Two slim struts brace the screen head of a cart against sideways knocks. Each ends on the cart's roof in a foot, which is the part wanted here.

- The strut is 25 mm square aluminium tube, leaning 12° toward the cart's middle and cut level at the bottom. Its upper end is closed by a welded plate.
- The roof, with a 2 mm tray lying on it, has two M5 threads for each foot, 56 mm apart fore and aft, with the strut midway between them. Screw heads are 9.5 mm across.
- A 200 N push at the head pulls up to 165 N upward on one foot.
- The two struts are welded to the head as one frame, so their spread may be a little off.
- The frame is coated after welding and is removed for service.
- Production: 40 feet a year.

The screws lie fore and aft of the strut, so the foot is a narrow plate, 44 × 76 mm. The heads stay more than 10 mm clear of the tube, room for the weld and a key. Across, about 9 mm of plate is left on either side of the tube for the weld.

At the worst pull each screw holds about 83 N, 15.5 mm from the tube's face. That bends the plate with 1.3 N m; at 4 mm thick the stress is 11 MPa.

The screw holes are 6.6 mm for M5, so the welded frame can be 0.8 mm off in any direction and still go on.

Once this foot is welded on, the strut is shut at both ends. An 8 mm hole in the middle of the plate lets the hot air out.

5052 sheet welds well to the strut, and a laser cuts the foot complete.

The model, in build123d:

```python
"""Strut foot."""

from collections import namedtuple
from build123d import *

LEAD_IN = 0.5  # chamfer on sunk bores, of which this foot has none
VENT_D = 4
FOOT_T = 4
FOOT_SCREW = 28
BOTTOM = (Align.CENTER, Align.CENTER, Align.MIN)
Bore = namedtuple("Bore", "at along d depth tap sunk", defaults=[False, False])


def facing(origin, z_dir, x_dir=None):
    """A place whose Z points along z_dir."""
    return Location(Plane(origin, x_dir=x_dir, z_dir=z_dir))


def outline(corners):
    """A sketch through corners (x, y) or (x, y, radius), counter-clockwise."""
    with BuildSketch() as sketch:
        Polygon(*[c[:2] for c in corners], align=None)
        for x, y, radius in (c for c in corners if len(c) > 2 and c[2]):
            fillet(sketch.vertices().sort_by_distance((x, y, 0))[0], radius)
    return sketch.sketch


def drill(bores):
    """Drills each bore into the piece that is being built."""
    for bore in bores:
        with Locations(facing(bore.at, bore.along)):
            Cylinder(bore.d / 2, bore.depth, align=BOTTOM, mode=Mode.SUBTRACT)
            if bore.sunk:
                Cone(bore.d / 2 + LEAD_IN, bore.d / 2, LEAD_IN, align=BOTTOM, mode=Mode.SUBTRACT)


def pierce(plane, points, d, t):
    """Round holes through a sheet that lies on plane."""
    drill([Bore(plane.from_local_coords((*p, 0)), plane.z_dir, d, t) for p in points])


def sheet(plane, corners, t):
    """A flat face of a sheet piece, standing t above plane."""
    extrude(plane * outline(corners), t, dir=plane.z_dir)


def box(x0, x1, y0, y1, radius=0):
    return [(x0, y0, radius), (x1, y0, radius), (x1, y1, radius), (x0, y1, radius)]


with BuildPart() as foot:
    sheet(Plane.XY, box(-22, 22, -FOOT_SCREW - 10, FOOT_SCREW + 10, 6), FOOT_T)
    pierce(Plane.XY, [(0, -FOOT_SCREW), (0, FOOT_SCREW)], 6.6, FOOT_T)
    pierce(Plane.XY, [(0, 0)], 2 * VENT_D, FOOT_T)

result = foot.part
```
